Design the upper housing of our strip processor, 500 a year. Tooling money is €100,000 for the whole machine.

Positions: mm from centre, mm behind the front; heights above the deck's top.
- Cabinet: 600 x 446, front corners R12. Deck 589 x 435 inside, with 5.4 mm holes at (±200, 15/431).
- The moving head reaches 81 high.
- Lid: 4 thick, 556 wide, 80 to 325 back, with 32 wide ears to 350. Fingers lift its front middle, at 88. A 460 x 139 tray passes below, centred at 206.
- Friction hinges, 0.45 N m each: axis at 346, 88.5 high, M3 at (±286, 336/356). Lid stay: M3 at (-283, 193/207).
- Sheet cover, 1 thick, 490 wide, from 327 back: M3 studs (±234, 370/425).
- Keypad 250 x 60 x 0.5, tilted 43°, with five 20 x 14 keys and a 110 x 44 display in its middle. From there, the keys are at (-93, ±14.5) and (93, 0/±18.5). Its board screws on at 232 x 30, 11 behind the face, with 2.9 mm tapping screws.

Expect spills.

An injection tool for a 600 mm hood would take most of the tooling money. So it is cast in polyurethane in a low-pressure mould, then drilled and painted. Walls are 4 mm with 1° of draft, so the casting leaves the mould. A keypad recess cut square to the 43° slope would catch: its upper edge would overhang by 0.5 x tan 43° = 0.47 mm. So the recess's edges lean back by 0.5 mm over their depth, all round, which keeps the gap at the keypad even.

The roof is 6 mm. A 2 mm recess for the lid leaves a 4 mm ledge, 8 mm wide under the lid's sides and front. The hinge and stay inserts go 4 mm deep and leave 2 mm above them. Each hinge loads its two inserts, 20 mm apart, with 0.45 / 0.020 = 22.5 N.

The lid has 1.5 mm of gap at the sides and front. Under its lifting edge a scoop, 60 x 34 mm and 12 mm deep, lets a gloved fingertip underneath.

The hood does not keep spills out. The ledge has no lip, and behind each ear the roof stands 8 mm open, because the ears swing down through it. Liquid falls on the deck and can run through its holes, so the rear panel's designer is asked for a drip shield over the power supply, the mains inlet and the controller. It is 272 mm wide, from the cabinet's centre to the right, and reaches 127 mm forward from the rear panel, 5 mm past the controller. It falls 3° to the left, clear of them. The 24 V motors, vacuum pump and fan stay outside it: a spill can still spoil one, but 24 V gives no shock.

Four bosses reach down to the deck with M4 inserts, so the hood's screws come from below and don't show.

The sloping front has a 0.5 mm recess that sets the keypad flush, openings for keys and display, and two pads behind for the board.

The model, in build123d:

```python
"""Hood. x runs from the centre, y back from the front, z up from the table that the cabinet stands on; the deck's top is at z = 289.5."""

from math import copysign, cos, radians, sin
from build123d import *

WIDTH, DEPTH, HEIGHT = 600, 446, 384
FOOT_H = 15
WALL_H = 270
THICK = 1.5
THIN = 1
DECK_T = 3
SIDE = WIDTH / 2
BASE_TOP = FOOT_H + THICK
SEAM = BASE_TOP + WALL_H
DECK_TOP = SEAM + DECK_T
CORNER_R = 12
HOOD_Z, HOOD_WALL, HOOD_ROOF, DRAFT = SEAM + 1, 4, 6, 1
CREASE, SLOPE = 320, 43
LID_X, LID_FRONT, LID_BACK, LID_T, LID_Z, LID_GAP = 278, 80, 325, 4, HEIGHT - 2, 1.5
EAR_W = 32
SCOOP, SCOOP_Y, SCOOP_DEEP, SCOOP_SLOPE = (60, 34), 90, 12, 25  # room for a fingertip under the lid's front edge
HINGE_X = LID_X - 17
HINGE_Y = 346
HINGE_Z = HEIGHT - HOOD_ROOF
PAD = (26, 26, 6)
STAY_X = -262.5
STAY_DROP = 12
STAY_HOLES = [(11, -7), (11, 7)]
LID_PIN, HOOD_PIN = Vector(STAY_X, 266, LID_Z - PAD[2] - STAY_DROP), Vector(STAY_X, 200, HINGE_Z - STAY_DROP)
LEAF_HOLES = [(25, -10), (25, 10)]
COVER_X = LID_X - EAR_W - 1
COVER_STUDS = [(s * (COVER_X - 11), y) for s in (-1, 1) for y in (370, 425)]
HOOD_BOLTS = [(x, y) for x in (-200, 200) for y in (15, DEPTH - 15)]
PANEL_UP = 46.5
PANEL = Plane((0, PANEL_UP * cos(radians(SLOPE)), CREASE + PANEL_UP * sin(radians(SLOPE))), (1, 0, 0), (0, -sin(radians(SLOPE)), cos(radians(SLOPE))))
KEYPAD = (250, 60)
KEYPAD_T = 0.5
LCD = (110, 44)
KEY = (20, 14)
KEY_X = 93
KEYS = [(-KEY_X, 14.5), (-KEY_X, -14.5), (KEY_X, 18.5), (KEY_X, 0), (KEY_X, -18.5)]
PANEL_DEEP = 11
PILOT_D = 2.3
PILOT_DEEP = 8.5
PANEL_HOLES = [(x, y) for x in (-116, 116) for y in (-15, 15)]
LOW, HIGH = (Align.CENTER, Align.CENTER, Align.MIN), (Align.CENTER, Align.CENTER, Align.MAX)
CUT = Mode.SUBTRACT


def block(x, y, z, mode=Mode.ADD):
    """A box between two limits on each axis."""
    with Locations((sum(x) / 2, sum(y) / 2, sum(z) / 2)):
        Box(abs(x[1] - x[0]), abs(y[1] - y[0]), abs(z[1] - z[0]), mode=mode)


def holes(plane, d, points, reach=8):
    """Round holes that reach to both sides of the plane."""
    with Locations(plane), Locations(*points):
        Cylinder(d / 2, 2 * reach, mode=CUT)


def slab(plane, size, radius, height, points=((0, 0),), taper=0, mode=Mode.ADD):
    """Rounded rectangles, extruded from the plane."""
    with BuildSketch(plane) as plan, Locations(*points):
        RectangleRounded(*size, radius)
    extrude(plan.sketch, abs(height), dir=plane.z_dir * copysign(1, height), taper=taper, mode=mode)


def outline(*corners):
    """A polygon of (x, y) or (x, y, fillet)."""
    face = Face(Wire.make_polygon([c[:2] for c in corners]))
    for x, y, radius in (c for c in corners if len(c) == 3):
        face = face.fillet_2d(radius, [face.vertices().sort_by_distance((x, y, 0))[0]])
    add(face if face.normal_at().Z > 0 else -face)


def hood_body(wall, roof):
    """The hood's solid form, set in by a wall and a roof."""
    with BuildPart() as body:
        with BuildSketch(Plane.XY.offset(HOOD_Z)):
            x, front, rear = SIDE - wall, CORNER_R - wall, 7 - wall
            outline((-x, wall, front), (x, wall, front), (x, DEPTH - wall, rear), (-x, DEPTH - wall, rear))
        extrude(amount=HEIGHT - roof - HOOD_Z, taper=DRAFT)
        split(bisect_by=PANEL.offset(-wall), keep=Keep.BOTTOM)
        if not wall:
            fillet([e for e in body.edges() if e.bounding_box().min.Z > CREASE - 1], 4)
    return body.part


UP = (0, 0, 1)
DOWN = (0, 0, -1)
RIGHT = (1, 0, 0)
BACK = (0, 1, 0)


def at(point, way=UP, x=None):
    return Location(Plane(point, x or (BACK if way[0] else RIGHT), way))


def level(points, z, way=UP):
    return [at((x, y, z), way) for x, y in points]


HINGES = [Pos(s * HINGE_X, HINGE_Y, HINGE_Z) for s in (-1, 1)]
HINGE_SHAFTS = [HINGES[0] * Rot(Z=180), HINGES[1]]
STAY_BRACKETS = [Pos(LID_PIN + (5.5, 0, STAY_DROP)), Pos(HOOD_PIN + (-9.5, 0, STAY_DROP)) * Rot(Z=180)]
ROOF_INSERTS = [p * q for p in HINGE_SHAFTS for q in level(LEAF_HOLES, 0, DOWN)] + [STAY_BRACKETS[1] * q for q in level(STAY_HOLES, 0, DOWN)]
drilled = True

top, side, slot_end, bevel = Plane.XY.offset(HEIGHT), LID_X + LID_GAP, HINGE_Y + 12, HOOD_ROOF - 1
with BuildPart() as hood:
    add(hood_body(0, 0))
    add(hood_body(HOOD_WALL, HOOD_ROOF), mode=CUT)
    with BuildSketch(Plane.XY.offset(LID_Z)):
        outline((-side, LID_FRONT - LID_GAP, 15), (side, LID_FRONT - LID_GAP, 15), (side, slot_end), (-side, slot_end))
    extrude(amount=LID_T, mode=CUT)
    block((-COVER_X - LID_GAP, COVER_X + LID_GAP), (LID_BACK, DEPTH), (HEIGHT - THIN, HEIGHT), CUT)
    with BuildSketch(top):  # the opening inside the lid's ledge
        x, back = LID_X - 8, COVER_X - 22
        outline((0, LID_FRONT + 8), (x, LID_FRONT + 8, 8), (x, LID_BACK - 20), (side, LID_BACK - 20), (side, slot_end), (back, slot_end), (back, DEPTH - 16, 6), (0, DEPTH - 16))
        mirror(about=Plane.YZ)
    extrude(amount=-HOOD_ROOF - 1, mode=CUT)
    with BuildSketch(Plane.YZ):  # the slots' ends clear the ears until the lid is 130 degrees open, 30 past the stay's stop
        outline((slot_end, HEIGHT - bevel), (slot_end + bevel, HEIGHT), (slot_end, HEIGHT))
    extrude(amount=side, both=True, mode=CUT)
    slab(Plane.XY.offset(LID_Z), [size + 2 * HOOD_WALL for size in SCOOP], 14, HEIGHT - LID_Z - SCOOP_DEEP - HOOD_WALL, [(0, SCOOP_Y)], SCOOP_SLOPE)
    slab(top, SCOOP, 10, -SCOOP_DEEP, [(0, SCOOP_Y)], SCOOP_SLOPE, CUT)
    with BuildPart():  # bosses for cast-in inserts
        slab(Plane.XY.offset(DECK_TOP), (10, 18), 2, HEIGHT - DECK_TOP, [(x, y + (-4 if y < DEPTH / 2 else 4)) for x, y in HOOD_BOLTS], taper=-0.5)
        add(hood_body(HOOD_WALL / 2, HOOD_ROOF / 2), mode=Mode.INTERSECT)
    with Locations(*[(x, y, DECK_TOP) for x, y in HOOD_BOLTS]):
        Cylinder(2.5, 8, align=LOW, mode=CUT)
    with Locations(*ROOF_INSERTS):
        Cylinder(2, 4, align=HIGH, mode=CUT)
    holes(top, 5, COVER_STUDS)
    with BuildSketch(PANEL.offset(-PANEL_DEEP)):  # pads for the panel board
        with Locations(*[(x, -3) for x, y in PANEL_HOLES[::2]]):
            Rectangle(10, 54)
    extrude(amount=10.5, dir=(0, 0, 1))
    # the keypad's recess; its edges lean back 45 degrees, so the upper one leaves the mould
    slab(PANEL, (KEYPAD[0] + 0.6 + 2 * KEYPAD_T, KEYPAD[1] + 0.6 + 2 * KEYPAD_T), 8.3 + KEYPAD_T, -KEYPAD_T, taper=45, mode=CUT)
    slab(PANEL, (LCD[0] + 2, LCD[1] + 2), 1, -HOOD_WALL, mode=CUT)
    slab(PANEL, (KEY[0] + 1, KEY[1] + 1), 3, -HOOD_WALL, KEYS, mode=CUT)
    if drilled:
        holes(PANEL.offset(-PANEL_DEEP), PILOT_D, PANEL_HOLES, PILOT_DEEP)

result = hood.part
```
